Rotor shaft for a 3000 rpm servo motor, 20,000 a year. Peak torque is 7.1 N m, and a belt pulls with 390 N at +22.5.

Stations run from the mounting face, positive toward the tip. The customer's pulley needs 19 mm (0/-0.018) from +5 to +35, a 6 mm key in a keyway 25 long, and an M5 thread in the tip. A seal for 20 mm runs from +3 to -2. The front bearing, 20 bore, lies from -4 to -18 and must be held both ways, with a 20 x 1.2 circlip in front. The rear one, 17 bore, lies from -95 to -107.

Between them sit two pressed cores, 22 bore, from -31.5 to -87.5, with a 3 mm ring at each end. A tab in their bore, 4 wide and 1 high, must find its place in line with the key. The encoder hub has a 9 mm taper, 1 in 10, from -114.5 back over 12 mm, drawn on by an M4 screw.

The sharpest notch under bending is the circlip groove beside the front bearing, which leaves 19 mm: 390 × 26.5 / 673 = 15 MPa. Even with a notch factor of three, C45 has plenty in hand. It also takes induction hardening, which the seal's land needs.

The shaft is turned from both ends and then ground. Diameters fall away from a 26 collar, so everything slides on from its own end. The collar stops the front bearing on one side and the front ring on the other. The land under the seal is 19.95, a little less than the 20.01 bearing seat, so the bearing passes without scoring it.

The core seat is 22.05, which grips the sheets by 0.05. A groove 4.05 wide takes their tab and runs out through the 21 mm shoulder, so the cores can enter from behind. It lies in line with the keyway.

Behind the 17.01 rear seat the shaft drops to 14, then to the taper.

CAD program (build123d, mm):

```python
"""Shaft. Its seal land is hardened, and a groove in line with the keyway clocks the cores"""

from math import radians, tan
from build123d import *

FLANGE_T = 10
SHAFT_D, SHAFT_OUT, TIP_CHAMFER = 18.99, 35, 0.8
KEY_W = 6
KEYWAY_W = 5.98
KEYWAY_L = 25
KEYWAY_DEPTH = 3.5
END_THREAD, END_THREAD_L, END_DRILL_L = 5, 10, 14  # depths
LEAD_IN = 0.5
BEARING_GRIP = 0.01
CORE_GRIP = 0.05
PITCH = {2.5: 0.45, 3: 0.5, 4: 0.7, 5: 0.8, 10: 1}
HOUSING_L = 92
FRONT_BEARING_BORE = 20
FRONT_BEARING_W = 14
Z_FRONT_BEARING = -4
CLIP_GROOVE_D = 19
CLIP_GROOVE_W = 1.3
SEAL_LAND_D = 19.95
REAR_T = 9.5
REAR_BEARING_BORE = 17
REAR_BEARING_W = 12
REAR_HUB_H = 7
SHEET, SHEETS, Z_STACK = 0.5, 112, -31.5
CORE_BORE = 22
TAB_W, TAB_H, TAB_PLAY, TAB_ROOM = 4, 1, 0.05, 0.2
BALANCE_T = 3
COLLAR_D, SHOULDER_D, NECK_D, Z_SEAL_LAND = 26, 21, 14, 4
TAPER_D, TAPER_L, TAPER, TAPER_THREAD, TAPER_TAP_L, TAPER_DRILL_L = 9, 12, 0.1, 4, 8.5, 11
HUB_OUT = 2
BRACKET_H = 5


def lean(length, angle):
    return length * tan(radians(angle))


def tap_drill(thread):
    return thread - PITCH[thread]


STACK = SHEETS * SHEET
Z_REAR = -FLANGE_T - HOUSING_L
Z_STACK_END = Z_STACK - STACK
Z_COLLAR = Z_FRONT_BEARING - FRONT_BEARING_W
Z_REAR_BEARING = Z_REAR + REAR_HUB_H
Z_ENCODER = Z_REAR - REAR_T - BRACKET_H
Z_TAPER = Z_ENCODER + HUB_OUT
Z_TAIL = Z_TAPER - TAPER_L


def turned(*points):
    """Half section of a round feature, from (diameter, z) corners."""
    with BuildSketch(Plane.XZ) as half:
        with BuildLine():
            Polyline([(d / 2, z) for d, z in points], close=True)
        make_face()
    return half.sketch


def tapped_hole(thread, tap_depth, drill_depth):
    """A blind tapped hole below z = 0, with the point of its drill."""
    core = tap_drill(thread)
    with BuildPart() as hole:
        revolve(turned((0, 0), (thread, 0), (thread, -tap_depth), (core, -tap_depth), (core, -drill_depth),
                       (0, -drill_depth - lean(core / 2, 20))), Axis.Z)
    return hole.part


FRONT_JOURNAL = FRONT_BEARING_BORE + BEARING_GRIP
REAR_JOURNAL = REAR_BEARING_BORE + BEARING_GRIP
CORE_SEAT = CORE_BORE + CORE_GRIP
Z_CORE_SEAT, Z_CORE_SEAT_END = Z_STACK + BALANCE_T, Z_STACK_END - BALANCE_T - 2 * LEAD_IN
Z_NECK, Z_NECK_END = Z_REAR_BEARING - REAR_BEARING_W - LEAD_IN, Z_TAPER + 2
TAIL_D = TAPER_D - TAPER * TAPER_L
SHAFT_FRONT = [(SHAFT_D - 2 * TIP_CHAMFER, SHAFT_OUT), (SHAFT_D, SHAFT_OUT - TIP_CHAMFER), (SHAFT_D, Z_SEAL_LAND + 1), (SEAL_LAND_D, Z_SEAL_LAND),
               (SEAL_LAND_D, Z_FRONT_BEARING + 1), (FRONT_JOURNAL, Z_FRONT_BEARING), (FRONT_JOURNAL, Z_COLLAR), (COLLAR_D, Z_COLLAR)]
SHAFT_REAR = [(TAIL_D, Z_TAIL), (TAPER_D, Z_TAPER), (TAPER_D, Z_NECK_END), (NECK_D, Z_NECK_END), (NECK_D, Z_NECK),
              (REAR_JOURNAL - 2 * LEAD_IN, Z_NECK), (REAR_JOURNAL, Z_NECK + LEAD_IN), (REAR_JOURNAL, Z_REAR_BEARING),
              (SHOULDER_D, Z_REAR_BEARING), (SHOULDER_D, Z_CORE_SEAT_END), (CORE_SEAT, Z_CORE_SEAT_END + 2 * LEAD_IN),
              (CORE_SEAT, Z_CORE_SEAT), (COLLAR_D, Z_CORE_SEAT)]
KEY_FLOOR = SHAFT_D / 2 - KEYWAY_DEPTH
TAB_FLOOR, TAB_GROOVE_W = CORE_BORE / 2 - TAB_H - TAB_ROOM, TAB_W + TAB_PLAY


def key_outline(width, length):
    """Round at the keyway's closed end and square at the other, seen along +x."""
    with BuildSketch(Plane.YZ.offset(KEY_FLOOR)) as outline:
        with Locations((0, SHAFT_OUT - KEYWAY_L + KEY_W / 2)):
            Circle(width / 2)
            Rectangle(width, length - KEY_W / 2, align=(Align.CENTER, Align.MIN))
    return outline.sketch


with BuildPart() as shaft:
    revolve(turned((0, SHAFT_OUT), *SHAFT_FRONT, *SHAFT_REAR[::-1], (0, Z_TAIL)), Axis.Z)
    revolve(turned((CLIP_GROOVE_D, Z_FRONT_BEARING), (COLLAR_D, Z_FRONT_BEARING), (COLLAR_D, Z_FRONT_BEARING + CLIP_GROOVE_W),
                   (CLIP_GROOVE_D, Z_FRONT_BEARING + CLIP_GROOVE_W)), Axis.Z, mode=Mode.SUBTRACT)
    extrude(key_outline(KEYWAY_W, KEYWAY_L), KEY_W, dir=(1, 0, 0), mode=Mode.SUBTRACT)
    with BuildSketch(Plane.YZ.offset(TAB_FLOOR)):
        with Locations((0, (Z_STACK + Z_REAR_BEARING) / 2)):
            SlotCenterToCenter(Z_STACK - Z_REAR_BEARING, TAB_GROOVE_W, rotation=90)
    extrude(amount=TAB_W, mode=Mode.SUBTRACT)
    with Locations((0, 0, SHAFT_OUT)):
        add(tapped_hole(END_THREAD, END_THREAD_L, END_DRILL_L), mode=Mode.SUBTRACT)
    with Locations(Location((0, 0, Z_TAIL), (180, 0, 0))):
        add(tapped_hole(TAPER_THREAD, TAPER_TAP_L, TAPER_DRILL_L), mode=Mode.SUBTRACT)

result = shaft.part
```
